This is the left half of a fork robot's front bumper; its partner meets it at x = 0. Datum: robot centre at ground level, −y forward.

- It stands on the chassis floor at z 19, inside a wall face at x 148 that ends at y −154. The pan's bend between floor and wall has an inside radius of 2. M3 screws come up at (48, −100), (60, −144) and (135, −144).
- A cover lies on it at z 63, with M3 screws at x 91.5, 111.5 and 131.5, y −143.5.
- The wheel behind its corner has radius 48.5, centre y −103, z 48.5, from x 159 to 206. Its motor lies inside the wall, from x 87 to 145 and from y −121.5 back; the motor's plate, x 145 to 148, starts at y −128.
- The servo and its bracket fill x 0 to 35 ahead of y −110 and 0 to 28 behind, up to z 50 with leads. A cross tube starts at y −69.
- The fork plate reaches x 50. It swings from 2.5 degrees below level to upright about y −125, z 33.5, its near face 34 mm from that axis.

The corner takes a 150 N knock from ahead. Indoor use, ten a year.

At ten a year this is a print: PETG, standing on its floor, with support only under the servo's window.

The fork decides the middle. Its plate stays 34 mm from the axis, so it crosses the front face at y −156 no lower than z 47.5. The recess floor at z 44 leaves 3.5 mm. The recess has a 75 mm radius, a 3 mm back wall ending 0.5 mm short of the tube, and sloping cheeks. A stepped slot, 37.5 then 31 mm from the centre, lets the bumper drop over the servo.

The wheel guard is 11 mm thick and stands 3.5 mm clear of the wheel. A knock of 150 N at its end gives 150 x 47 / 887 mm³ = 8 MPa, with the layers lying along the stress.

Two pockets from below save plastic. Their 45 degree roofs need no support, and they end 3.5 mm under the holes for the cover's inserts. All screws go into heat-set inserts.

The part in CadQuery (millimetres):

```python
"""Front bumper left."""

import cadquery as cq

INSERT_D = 4
INSERT_HOLE = 7.5
PAN_Z, PAN_T, PAN_R = 17, 2, 2
FLOOR_Z = PAN_Z + PAN_T
WALL_Z, COVER_T = 63, 3
DECK_Z = WALL_Z + COVER_T
FRAME_X = 150
BODY_X = 195
POCKET_Y = 155
FACE_Y, GUARD_Y, GUARD_R, BUMPER_Y = 156, 166, 10, 130
STEP_X, STEP_R = (117, 126), 10
SEAM, PRINT_WALL = 0.15, 3
RECESS_Y, RECESS_R, RECESS_Z, RECESS_BLEND, CHEEK_X, CHEEK_BLEND = -147.5, 75, 44, 2, 54, 10
SLOT_X, SLOT_Y, WINDOW_Z = (37.5, 31), (-112, -105), 50.5
FRONT_SCREWS = [(x, -143.5) for x in (91.5, 111.5, 131.5)]
FRONT_FEET = [(48, -100), (60, -144), (135, -144)]
FRONT_HOLLOWS = [(68, 97), (99, 129)]
HOLLOW_Z = 52


def round_off(body, points, radius):
    """Rounds the upright edges of a body that lie nearest to these points."""
    upright = body.edges("|Z")
    edges = [upright.edges(cq.selectors.NearestToPointSelector((x, y, FLOOR_Z))).val() for x, y in points]
    return body.newObject(edges).fillet(radius)


def bumper_beam(way):
    """One half of a bumper beam with its wheel guard; way is -1 at the front and 1 at the rear."""
    inside = FRAME_X - PAN_T - SEAM
    corners = [(SEAM, BUMPER_Y), (inside, BUMPER_Y), (inside, POCKET_Y), (BODY_X, POCKET_Y), (BODY_X, GUARD_Y), (STEP_X[1], GUARD_Y), (STEP_X[0], FACE_Y), (SEAM, FACE_Y)]
    corners = [(x, way * y) for x, y in corners]
    beam = cq.Workplane("XY").workplane(offset=FLOOR_Z).polyline(corners).close().extrude(WALL_Z - FLOOR_Z)
    beam = round_off(beam, corners[4:5], GUARD_R)
    return round_off(beam, corners[5:7], STEP_R)


def seat_bumper(bumper, top, feet):
    """Holes for the inserts, and room for the pan's inside bend."""
    screws = cq.Workplane("XY").workplane(offset=WALL_Z).pushPoints(top).circle(INSERT_D / 2).extrude(-INSERT_HOLE)
    inserts = cq.Workplane("XY").workplane(offset=FLOOR_Z).pushPoints(feet).circle(INSERT_D / 2).extrude(INSERT_HOLE)
    x = FRAME_X - PAN_T
    relief = (
        cq.Workplane("XZ")
        .polyline([(x - PAN_R, FLOOR_Z), (x, FLOOR_Z), (x, FLOOR_Z + PAN_R)])
        .close()
        .extrude(POCKET_Y, both=True)
    )
    return bumper.cut(screws).cut(inserts).cut(relief)


def gable(middle, half):
    """Outline of a room with a roof that prints without support."""
    return [(middle - half, FLOOR_Z), (middle + half, FLOOR_Z), (middle + half, HOLLOW_Z - half), (middle, HOLLOW_Z), (middle - half, HOLLOW_Z - half)]


def hollow_bumper(bumper, way, spans):
    """Pockets from below, with a rib between them."""
    outline = gable(way * (BUMPER_Y + FACE_Y) / 2, (FACE_Y - BUMPER_Y) / 2 - PRINT_WALL)
    for start, end in spans:
        pocket = cq.Workplane("YZ").workplane(offset=start).polyline(outline).close().extrude(end - start)
        bumper = bumper.cut(pocket)
    return bumper


def make_front_bumper_left():
    section = (
        cq.Workplane("XZ")
        .polyline([(-CHEEK_X, RECESS_Z), (CHEEK_X, RECESS_Z), (2 * RECESS_R - CHEEK_X, 2 * WALL_Z - RECESS_Z + 1), (-CHEEK_X, 2 * WALL_Z - RECESS_Z)])
        .close()
        .extrude(GUARD_Y)
        .edges("|Y").edges("<Z").edges(">X")
        .fillet(CHEEK_BLEND)
    )
    recess = (
        cq.Workplane("XY", origin=(0, RECESS_Y, RECESS_Z))
        .circle(RECESS_R)
        .extrude(DECK_Z - RECESS_Z)
        .intersect(section)
    )
    recess = (
        recess.edges()
        .filter(lambda e: e.geomType() != "LINE" and e.Center().z < WALL_Z and e.Center().y > -FACE_Y)
        .fillet(RECESS_BLEND)
    )

    quarter = cq.Workplane("XY", origin=(SEAM, -FACE_Y, FLOOR_Z)).box(FRAME_X - SEAM, FACE_Y, WALL_Z - FLOOR_Z, centered=False)
    bumper = (
        cq.Workplane("XY", origin=(0, RECESS_Y, FLOOR_Z))
        .circle(RECESS_R + PRINT_WALL)
        .extrude(WALL_Z - FLOOR_Z)
        .intersect(quarter)
        .union(bumper_beam(-1))
        .cut(recess)
    )
    slot = (
        cq.Workplane("XY")
        .polyline([(0, -GUARD_Y), (SLOT_X[0], -GUARD_Y), *zip(SLOT_X, SLOT_Y), (SLOT_X[1], 0), (0, 0)])
        .close()
        .extrude(WINDOW_Z)
    )
    bumper = hollow_bumper(bumper.cut(slot), -1, FRONT_HOLLOWS)
    return seat_bumper(bumper, FRONT_SCREWS, FRONT_FEET)


result = make_front_bumper_left()
```
